- Closes one end of a diesel tank in a small survey vessel.
- The tank's body is a tube of two folded 5 mm aluminium sheets, welded together. Outside, from its upper inner corner: 520 wide, 655 deep at the inner wall, 411 deep at the outer wall, with a straight sloping bottom.
- Lower inner and upper outer corners are bends of 13 mm outside radius. The other two are sharp welded seams.
- The end is welded to the cut ends of those sheets, from outside, and must be fuel-tight.
- Overfilled, fuel can stand 1.1 m above the tank's top; density 0.84.
- Bilge air, salt, constant motion.
- 24 a year.

At mid-depth an overfilled tank presses with 1.35 m × 0.84 × 9.81 = 11 kPa. I treat the plate as a clamped square of 516 mm. At 5 mm thick it sees 0.31 × 0.011 × 516² / 5² = 36 MPa, against about 65 for 5052 beside a weld. So a flat plate will do, with no folds or stiffeners, cut by laser from the same sheet as the body.

The outline follows the tube but stays 2 mm inside its outer faces. The plate then covers 3 mm of each sheet's edge and leaves a 2 mm ledge for the weld all round. A plain fillet on that ledge would be too weak: the clamped edge passes on 36 × 5² / 6 = 150 N·mm per mm, and a throat of at most 2 mm would see 6 × 150 / 2² = 225 MPa, over three times the 65 allowed. So the plate's edge has a bevel all round on the face that lies against the sheets, 3 mm in and 4 mm up, milled after the laser has cut the outline, and is welded through to the root; the throat is then 4.6 mm and sees 43 MPa. The flat face then ends level with the sheets' inner faces, so the plate is centred on the tube and tacked before it is welded. Half the plates take the bevel on one face and half on the other, for the two ends of a tank; the program draws the half that have it underneath. At the bends the plate's corners have an 11 mm radius, concentric with the 13 mm outside, so the ledge stays even there. At the two seams they are sharp: with that radius the bevel would leave the root 8 × (√2 − 1) = 3.3 mm open at the square upper one, and 1.5 mm at the lower one.

The part in CadQuery (millimetres):

```python
"""Tank end, lying flat on its bevelled face; for a tank's other end the bevel is on the upper face. X runs outboard from the vessel's centre line and Y up from the level of her rudder tips, so the tube's upper inner corner is at (270, 1300)."""

import math
import cadquery as cq

ROOT_GAP = 0.1  # left between plates that are welded
KEEL_Z, BOTTOM_RULING = 400, (-1.3, -1, 0.47)  # 25 degrees of deadrise; she floats level at Z 985 with full tanks
BOTTOM_LINE = ((-200, 155), -4.3, (1780, (8000, 4.3), 1670, (2400, 20), 40, (400, 31), 1500))
FRAME_DEPTH = 110  # over the bottom plating
TANK_Y = (270, 790)
TANK_TOP = 1300
TANK_T = 5
TANK_R = 8
END_BEVEL = (3, 4)  # in from the edge, and up it; the weld goes through to the root
TANK_PAD = (120, 360, 8)
SLANT = math.hypot(1, BOTTOM_RULING[2])


def bottom_at(y, grow=0.0):
    """The level of the bottom plating under the tanks, where it is flat after its first bend."""
    start, heading, (run, (radius, _), *_) = BOTTOM_LINE
    angle = math.radians(heading)
    offset = start[1] + run * math.sin(angle) - radius * (1 - math.cos(angle)) - grow
    return KEEL_Z + BOTTOM_RULING[2] * abs(y) + offset * SLANT


def tank_corners(grow=0.0):
    """The port tank's section; its bottom lies on the pads, and they on the floors."""
    inner, outer = TANK_Y[0] - grow, TANK_Y[1] + grow
    floor = lambda y: bottom_at(y, -ROOT_GAP) + FRAME_DEPTH + 0.1 + (TANK_PAD[2] - grow) * SLANT
    return [(inner, TANK_TOP + grow), (inner, floor(inner)), (outer, floor(outer)), (outer, TANK_TOP + grow)]


corners = tank_corners(-2)
face = (
    cq.Sketch()
    .polygon(corners + corners[:1])
    .vertices("<Y or (>X and >Y)")
    .fillet(TANK_R + 3)  # at the bends; the seams' corners stay sharp
    .reset()
)

# drawn with the bevel uppermost, then turned over
land = TANK_T - END_BEVEL[1]
bevel = (
    cq.Workplane("XY", origin=(0, 0, land))
    .placeSketch(face)
    .extrude(END_BEVEL[1], taper=math.degrees(math.atan2(*END_BEVEL)))
)
end = (
    cq.Workplane("XY")
    .placeSketch(face)
    .extrude(land)
    .union(bevel)
    .mirror("XY")
    .translate((0, 0, TANK_T))
)

result = end
```
